An encoder's read head must follow two measuring bars along a strut, while the strut's collar carries its weight. Datum: the collar's flat, the strut's mid-plane, and the bars' upper ends.

- Bars: 3 wide, 2 high, 7.4 apart, lying on the flat's level. A plate beneath them has an M2 thread on the mid-plane, 2.2 below their ends.
- Read head: 16.5 wide, centred, from 0.5 above the bars' ends. M2.5 threads in its side, 7 above the flat, at heights 9.5 and 27.5. Its gap to the scale must adjust by ±0.5.
- Collar: two 2 mm dowels, 14 from the mid-plane, at heights 15 and 27. Spring washers press down there with 4 N each. Lengthwise slide ±0.5.
- Cover: 14 high and 11 to each side inside; near the dowels 17 to the side, 2.5 high, heights 11 to 31.
- Growth between bars and head counts as error.
- Vacuum, 0 to 75 °C; 120 a year.

Some 21 mm of this piece lie in the measuring path, between the bars' clamp and the middle of the head's screws. Stainless 430 grows 10.4×10⁻⁶ × 21 mm = 0.22 µm/K there; stainless 303 would grow 0.36. Three functions meet at right angles, so it is milled from solid.

- A foot, 3 mm thick, lies across both bars, and a screw clamps them between it and the plate beneath. It ends level with the bars, 0.5 mm short of the head.
- A side plate, 2.5 mm thick, holds the head. Its slots run square to the scale, so the gap can be set; recesses 1.5 mm deep sink the screw heads inside the cover.
- A runner, 2 mm thick, lies on the collar. Its slots are 2.03 mm wide and allow 0.5 mm each way along the strut. The dowels stop it from turning, the washers hold it down, and the bars alone set its height.

At 13.8 mm the side plate stays 0.2 mm below the cover.

The model, in FreeCAD:

```python
"""Head carrier. A plate beside the read head, a foot on the measuring bars and a runner.

The origin is on the collar's flat and the mid-plane, at the piece's lower end, 9.5 below the bars' upper ends.
X points away from the flat, Z up the strut. BAR_SEAT and HEAD_HOLE_X count from the strut's axis;
CARRIER_ANCHOR and the names in _Z count from its lower joint.
"""

import FreeCAD as App
import Part
from FreeCAD import Vector

CLEAR = {2: 2.3, 2.5: 2.9, 3: 3.4, 4: 4.5, 5: 5.5, 8: 9}  # clearance holes
SLIP = 0.03
PEG = (2, 8)  # ISO 2338
BAR_SEAT = 21
BAR_W = 3
BAR_T = 2
BAR_Z = (49, 389)
BAR_PITCH = 7.4
BAR_SPAN = BAR_PITCH + BAR_W
CARRIER_ANCHOR = 386.8
HEAD = (17.2, 16.5, 36)
HEAD_SCREW = 2.5
HEAD_HOLE_X = 28
HEAD_HOLE_Z = (398.5, 416.5)
HEAD_SLIDE, HEAD_RECESS = 0.5, (5, 1.5)  # the head's gap is set in slots
CARRIER_Z, CARRIER_T, CARRIER_FOOT, CARRIER_PLAY, CARRIER_SCREW = (379.5, 422), 2.5, 3, 0.2, 2
RUNNER_Z, RUNNER_Y, RUNNER_T, RUNNER_SLIDE = (401, 419), 16.5, 2, 0.5
GUIDE_PEG_Y = 14
GUIDE_PEG_Z = (404, 416)
BOX_ROOM = 14


def slot(middle, along, across, slide, width, depth):
    """A slot that lets a pin slide each way from the middle; depth is a vector."""
    r = width / 2
    a, b = middle + along * slide, middle - along * slide
    side = across * r
    outline = Part.Wire([
        Part.LineSegment(b + side, a + side).toShape(),
        Part.Arc(a + side, a + along * r, a - side).toShape(),
        Part.LineSegment(a - side, b - side).toShape(),
        Part.Arc(b - side, b - along * r, b + side).toShape(),
    ])
    return Part.Face(outline).extrude(depth)


def head_slots(width, depth):
    """In the carrier's back, square to the scale."""
    return [
        slot(Vector(HEAD_HOLE_X - BAR_SEAT, HEAD[1] / 2 + CARRIER_T, z - CARRIER_Z[0]),
             Vector(1, 0, 0), Vector(0, 0, 1), HEAD_SLIDE, width, Vector(0, -depth, 0))
        for z in HEAD_HOLE_Z
    ]


def runner_slots():
    """In the carrier's underside, along the strut."""
    return [
        slot(Vector(0, GUIDE_PEG_Y, z - CARRIER_Z[0]),
             Vector(0, 0, 1), Vector(0, 1, 0), RUNNER_SLIDE, PEG[0] + SLIP, Vector(RUNNER_T, 0, 0))
        for z in GUIDE_PEG_Z
    ]


plate = Part.makeBox(BOX_ROOM - CARRIER_PLAY, CARRIER_T, CARRIER_Z[1] - CARRIER_Z[0],
                     Vector(0, HEAD[1] / 2, 0))
runner = Part.makeBox(RUNNER_T, RUNNER_Y - HEAD[1] / 2, RUNNER_Z[1] - RUNNER_Z[0],
                      Vector(0, HEAD[1] / 2, RUNNER_Z[0] - CARRIER_Z[0]))
foot = Part.makeBox(CARRIER_FOOT, (BAR_SPAN + HEAD[1]) / 2, BAR_Z[1] - CARRIER_Z[0],
                    Vector(BAR_T, -BAR_SPAN / 2, 0))
carrier = plate.multiFuse([runner, foot]).removeSplitter()

for cutter in runner_slots():
    carrier = carrier.cut(cutter)
carrier = carrier.cut(Part.makeCylinder(CLEAR[CARRIER_SCREW] / 2, CARRIER_FOOT,
                                        Vector(BAR_T, 0, CARRIER_ANCHOR - CARRIER_Z[0]), Vector(1, 0, 0)))
for width, depth in (HEAD_RECESS, (CLEAR[HEAD_SCREW], CARRIER_T)):
    for cutter in head_slots(width, depth):
        carrier = carrier.cut(cutter)

result = carrier
Part.show(result)
```
